- Keeps splashed oil out of the open centre of a ring table, between a turning dial and a fixed steel ring.
- Datum: the dial's underside, on its axis.
- The fixed ring stands inside the seal: Ø810 outside, its top edge 1.5 mm below the datum.
- The dial has a groove in its underside, from Ø809 to Ø817 and 5 mm deep. The seal must rub on the groove's roof.
- A worm-drive band, 12 mm wide, holds the seal on the fixed ring, from 3.6 to 15.6 mm below the datum.
- The dial turns in steps, at up to 58° a second.
- Mineral gear oil outside, dry inside; no pressure.
- It is fitted in place before the dial is lowered; 60 a year.

Rubbing speed is low: 58°/s at 406 mm radius is 0.41 m/s. There is no pressure either, so oiled felt will do, and it forgives small errors of height round an 810 mm ring. A moulded lip of this size would need its own tool for 60 pieces a year.

The seal is a plain strip, cut to length and wound round the fixed ring with its ends butted. At 3 mm thick it runs inside the 4 mm groove with about 0.5 mm free on each side, so only its top edge rubs.

Its height is 23 mm: 1 mm below the band, 12 under it and 10 above. Free, it would reach 1.4 mm past the groove's roof, so the dial presses the standing part down by a seventh. That keeps contact as the felt wears. The band squeezes the foot of the strip and needs no glue.

The model, in build123d:

```python
"""Felt seal, at its free height. z = 0 is its lower edge, 16.6 mm below the dial's underside."""

from build123d import *

SEAL_RING_R = 403
SEAL_RING_T = 2
FELT_T = 3
FELT_H = 23
FELT_GRIP = 0.02
FELT_R = SEAL_RING_R + SEAL_RING_T


def ring_section(inner, outer, low, high, edge=0):
    """A rectangle between those radii and levels, to revolve; edge chamfers it."""
    with BuildSketch(Plane.XZ) as half:
        with Locations(((inner + outer) / 2, (low + high) / 2)):
            Rectangle(outer - inner, high - low)
        if edge:
            chamfer(half.vertices(), edge)
    return half.sketch


with BuildPart() as felt:
    revolve(ring_section(FELT_R - FELT_GRIP, FELT_R + FELT_T, 0, FELT_H), Axis.Z)

result = felt.part
```
